Between a robot's elbow and its forearm, this part sets the distance from elbow axis to wrist axis, for which the two seating faces must stand 5.6 mm apart. The elbow's face is 150 mm in diameter with a 110 mm bore, and the forearm's is 148 mm with a 109.9 mm spigot that passes through into that bore. Twelve M8 screws of class 12.9 cross the gap on a 133 mm circle, as does a 6 mm locating pin at radius 66 mm, midway between two screws. The joint carries up to 2,940 N m of bending and is hosed down at times. One goes into each of 300 robots a year.

Only the thickness has to be exact, so I cut a flat ring from S235 by laser and grind it to 5.6 mm. Grinding also makes the faces parallel, and a tilt here would show at the wrist.

The screws' preload, about 12 × 28 kN, presses on some 6,700 mm² of ring. That is 50 MPa, well below the yield of mild steel, so the ring won't settle.

Spigot and pin already locate the two neighbours, and the ring must not compete with them. Its bore is 111 mm, 0.55 mm clear of the spigot all round, the pin's hole is 7 mm and the screw holes are 9 mm. The outside is 153 mm. Tumbling removes the burrs, and the steel is blackened. That alone isn't enough for a joint that is hosed down: blackening hardly stops rust, and between dry faces water can creep into the elbow, to its motors and 400 V plugs. So both faces get a thin film of anaerobic flange sealant at assembly, unbroken between the bore and the screw holes. Blackening leaves the ring oily, so it is degreased first. Sealant that squeezes out stays wet in air and is wiped off, and then the rim gets a coat of the arm's paint, as do the 1.5 and 2.5 mm of face that stand out beyond the elbow and the forearm. The faces still meet metal to metal, so the 5.6 mm holds.

The model, in build123d:

```python
"""Forearm shim."""

from dataclasses import dataclass
from functools import cache
from math import atan2, copysign, cos, degrees, pi, radians, sin, tan
from build123d import *

PITCH = {3: 0.5, 4: 0.7, 5: 0.8, 6: 1, 8: 1.25, 10: 1.5, 12: 1.75, 16: 2, 20: 2.5}  # ISO 261
CLEARANCE = {3: 3.4, 4: 4.5, 5: 5.5, 6: 6.6, 8: 9, 10: 11, 12: 13.5, 16: 17.5, 20: 22}  # ISO 273
CAP_HEAD = {3: (5.5, 2.5), 4: (7, 3), 5: (8.5, 4), 6: (10, 5), 8: (13, 6), 10: (16, 8), 12: (18, 10), 16: (24, 14), 20: (30, 17)}  # ISO 4762: head, key
PLAY = 0.04  # a diamond pin's head is this much under its size
SNUG = 0.01  # a diamond pin's shank is twice this over its size
CUT = Mode.SUBTRACT
ALONG = {"X": Vector(1, 0, 0), "Y": Vector(0, 1, 0), "Z": Vector(0, 0, 1)}
CENTRE = (0, 0)


def plane(axis, level):
    """The sketch plane square to an axis. Its coordinates are y, z for X; x, z for Y; x, y for Z."""
    return {"X": Plane.YZ.offset(level), "Y": Plane.XZ.offset(-level), "Z": Plane.XY.offset(level)}[axis]


def spot(axis, at, level):
    return plane(axis, level).from_local_coords((*at, 0))


def polar(radius, angle, at=CENTRE):
    return at[0] + radius * cos(radians(angle)), at[1] + radius * sin(radians(angle))


def circle_of(count, diameter, start=0, at=CENTRE):
    return [polar(diameter / 2, start + 360 * k / count, at) for k in range(count)]


def stand(axis, at, level, way=1, turn=0):
    """The place of a round part: its z along the axis (way -1: against it), its x at the angle turn."""
    return Location(Plane(spot(axis, at, level), spot(axis, polar(1, turn), 0), ALONG[axis] * way))


def outline(corners, inset=0):
    """A sketch through corners (u, v) or (u, v, radius), anticlockwise; inset moves all its sides inward."""
    points, runs = [Vector(*c[:2]) for c in corners], []
    for k, (corner, point) in enumerate(zip(corners, points)):
        come, go = (point - points[k - 1]).normalized(), (points[(k + 1) % len(points)] - point).normalized()
        bend = atan2(come.cross(go).Z, come.dot(go))
        inward = ALONG["Z"].cross(come + go).normalized()
        point += inward * (inset / cos(bend / 2))
        if len(corner) > 2 and corner[2]:
            radius = copysign(corner[2], bend) - inset
            leg = radius * tan(bend / 2)
            runs.append([point - come * leg, point + inward * (radius / cos(bend / 2) - radius), point + go * leg])
        else:
            runs.append([point])
    return joined(runs)


def joined(runs):
    edges = []
    for run, after in zip(runs, runs[1:] + runs[:1]):
        if len(run) == 3:
            edges.append(Edge.make_three_point_arc(*run))
        if (after[0] - run[-1]).length > 1e-6:
            edges.append(Edge.make_line(run[-1], after[0]))
    return Face(Wire(edges))


def disc(diameter, at=CENTRE):
    return Face(Wire.make_circle(diameter / 2, Plane((*at, 0))))


def prism(sketches, axis, start, end, mode=Mode.ADD):
    """Extrudes one sketch or several between two levels."""
    sketches = sketches if isinstance(sketches, list) else [sketches]
    extrude([plane(axis, start) * sketch for sketch in sketches], abs(end - start), ALONG[axis] * copysign(1, end - start), mode=mode)


def turned(profile, axis="Z", spots=(CENTRE,), mode=Mode.ADD):
    """Revolves corners (radius, level) or (radius, level, fillet) about the axis, at each spot."""
    half = Plane.XZ * outline(profile)
    add([stand(axis, at, 0, turn=90) * Solid.revolve(half, 360, Axis.Z) for at in spots], mode=mode)


def sleeve(bore, outside, start, end, edge=0):
    """The profile of a ring, or of a rod if bore is 0, with chamfers of that size."""
    a, b, (start, end) = bore / 2, outside / 2, sorted((start, end))
    rim = [(b - edge, start), (b, start + edge), (b, end - edge), (b - edge, end)] if edge else [(b, start), (b, end)]
    return rim + ([(a + edge, end), (a, end - edge), (a, start + edge), (a + edge, start)] if a and edge else [(a, end), (a, start)])


@dataclass
class Bore:
    """A round seat with a lead-in chamfer at its mouth."""
    axis: str
    at: tuple
    d: float
    mouth: float
    floor: float
    lead: float = 0.5

    def cut(self):
        r, way = self.d / 2, copysign(1, self.floor - self.mouth)
        rim = [(r + self.lead, self.mouth), (r, self.mouth + way * self.lead)] if self.lead else [(r, self.mouth)]
        turned([(0, self.mouth), *rim, (r, self.floor), (0, self.floor)], self.axis, [self.at], CUT)


@dataclass
class Holes:
    """A pattern of holes: drilled, reamed, flat (a counterbore), tapped (through) or blind (tapped, and drilled two pitches deeper)."""
    axis: str
    spots: list
    d: float
    mouth: float
    floor: float
    kind: str = "drilled"
    fine: float = 0

    @property
    def pitch(self):
        return self.fine or PITCH[self.d]

    @property
    def core(self):
        return round(self.d - self.pitch + 0.01, 1)

    @property
    def bottom(self):
        return self.floor + (copysign(2 * self.pitch, self.floor - self.mouth) if self.kind == "blind" else 0)

    @property
    def threads(self):
        return [{"male": False, "d": self.d, "pitch": self.pitch, "from": spot(self.axis, at, self.mouth), "to": spot(self.axis, at, self.floor)} for at in self.spots]

    def cut(self):
        run_out = [(self.core / 2, self.floor), (self.core / 2, self.bottom)] if self.kind == "blind" else []
        turned([(0, self.mouth), (self.d / 2, self.mouth), (self.d / 2, self.floor), *run_out, (0, self.bottom)], self.axis, self.spots, CUT)


@dataclass
class Bolts:
    """A pattern of ISO 4762 screws: their heads bear at the level seat, and the tapped piece begins at the level face."""
    name: str
    d: int
    length: int
    axis: str
    seat: float
    face: float
    spots: list

    @property
    def way(self):
        return copysign(1, self.face - self.seat)

    @property
    def copies(self):
        return copies(self.name, len(self.spots))

    def clear(self, mouth=None, floor=None):
        return Holes(self.axis, self.spots, CLEARANCE[self.d], self.seat if mouth is None else mouth, self.face if floor is None else floor)

    def sunk(self, mouth, d=None):
        return Holes(self.axis, self.spots, d or CAP_HEAD[self.d][0] + 1, mouth, self.seat, "flat")

    def faced(self):
        """Clearance holes through a cast flange, spot-faced 1 deep."""
        return self.sunk(self.seat - self.way * 1.5), self.clear()

    def tapped(self, through=None):
        if through is not None:
            return Holes(self.axis, self.spots, self.d, self.face, through, "tapped")
        return Holes(self.axis, self.spots, self.d, self.face, self.seat + self.way * (self.length + 2 * PITCH[self.d]), "blind")

    def placed(self, link):
        return [link * stand(self.axis, at, self.seat, -self.way) * make_cap_screw(self.d, self.length) for at in self.spots]


@dataclass
class Dowels:
    """Pins across the joint face at that level, half their length in each piece. The last is a diamond pin, its head that way along the axis:
    it only clocks the joint, about an ISO 2338 pin or, if it stands alone, about the joint's pilot."""
    name: str
    d: int
    length: int
    axis: str
    face: float
    spots: list
    head: int
    pilot: tuple = CENTRE

    @property
    def round_spots(self):
        return self.spots[:-1]

    @property
    def diamond_length(self):
        """The floors of its two holes shut it in, with 0.5 of room at each end."""
        return self.length + 1

    @property
    def diamond_name(self):
        return self.name.replace("dowel", "diamond pin") if self.round_spots else self.name

    @property
    def copies(self):
        return copies(self.name, len(self.round_spots)) + copies(self.diamond_name, 1)

    def holes(self, way, mouth=None):
        return Holes(self.axis, self.spots, self.d, self.face if mouth is None else mouth, self.face + way * (self.length / 2 + 1), "reamed")

    def placed(self, link):
        return [link * stand(self.axis, at, self.face - self.length / 2) * make_ring(0, self.d, self.length, self.d / 10) for at in self.round_spots]

    def diamond(self, link):
        (u0, v0), (u, v) = [self.pilot, *self.spots][-2:]
        return link * stand(self.axis, (u, v), self.face, self.head, degrees(atan2(v - v0, u - u0))) * make_diamond_pin(self.d, self.diamond_length)


def machine(*features):
    for feature in features:
        feature.cut()


def copies(name, count):
    return [f"{name}-{k + 1}" for k in range(count)]


NOSE_X = 178
NOSE_R = 75
SHIM_T = 5.6
ROOT_X = NOSE_X + SHIM_T
ROOT_FLANGE_X = 208
ROOT_SEAT = Bore("X", CENTRE, 110, NOSE_X, NOSE_X - 9, 1)
ROOT_BOLTS = Bolts("Forearm bolt", 8, 45, "X", ROOT_FLANGE_X, NOSE_X, circle_of(12, 133, 15))
ROOT_DOWEL = Dowels("Forearm dowel", 6, 24, "X", (NOSE_X + ROOT_X) / 2, [(0, -66)], 1)


def stepped(steps, bore=0, edge=0.5):
    """The profile of a shaft: its start, then (diameter, up to) for each step, with chamfered ends."""
    levels = [steps[0], *(level for _, level in steps[1:])]
    side = [(d / 2, z) for (d, end), start in zip(steps[1:], levels) for z in (start, end)]
    (r0, z0), (r1, z1) = side[0], side[-1]
    return [(bore / 2, z0), (r0 - edge, z0), (r0, z0 + edge), *side[1:-1], (r1, z1 - edge), (r1 - edge, z1), (bore / 2, z1)]


def ring_with_holes(profile, *holes, axis="Z"):
    with BuildPart() as ring:
        turned(profile, axis)
        machine(*holes)
    return ring.part


@cache
def make_ring(bore, outside, length, edge=0):
    return ring_with_holes(sleeve(bore, outside, 0, length, edge))


def hexagon(across):
    return outline(circle_of(6, across / cos(pi / 6)))


@cache
def make_cap_screw(d, length):
    head, key = CAP_HEAD[d]
    with BuildPart() as screw:
        turned(stepped([-length, (d, 0), (head, d)], edge=min(0.1 * d, 0.6)))
        prism(hexagon(key), "Z", 0.45 * d, d, CUT)
    return screw.part


@cache
def make_diamond_pin(d, length):
    """A round p6 shank below z = 0, and a head that bears on two lands, so that its hole may lie 0.1 off along x"""
    land, flank = d / 10, 0.35 * d
    head = outline([(flank, 0), (land, d / 2), (-land, d / 2), (-flank, 0), (-land, -d / 2), (land, -d / 2)])
    with BuildPart() as pin:
        turned(stepped([-length / 2, (d + 2 * SNUG, 0), (d - PLAY, length / 2)], edge=d / 10))
        prism(disc(2 * d) - head, "Z", 0, length / 2, CUT)
    return pin.part


# At assembly both faces get anaerobic flange sealant, and then the rim is painted; neither is drawn
with BuildPart() as shim:
    turned(sleeve(ROOT_SEAT.d + 1, 2 * NOSE_R + 3, NOSE_X, ROOT_X), "X")
    machine(ROOT_BOLTS.clear(), Holes("X", ROOT_DOWEL.spots, 7, NOSE_X, ROOT_X))

result = shim.part
```
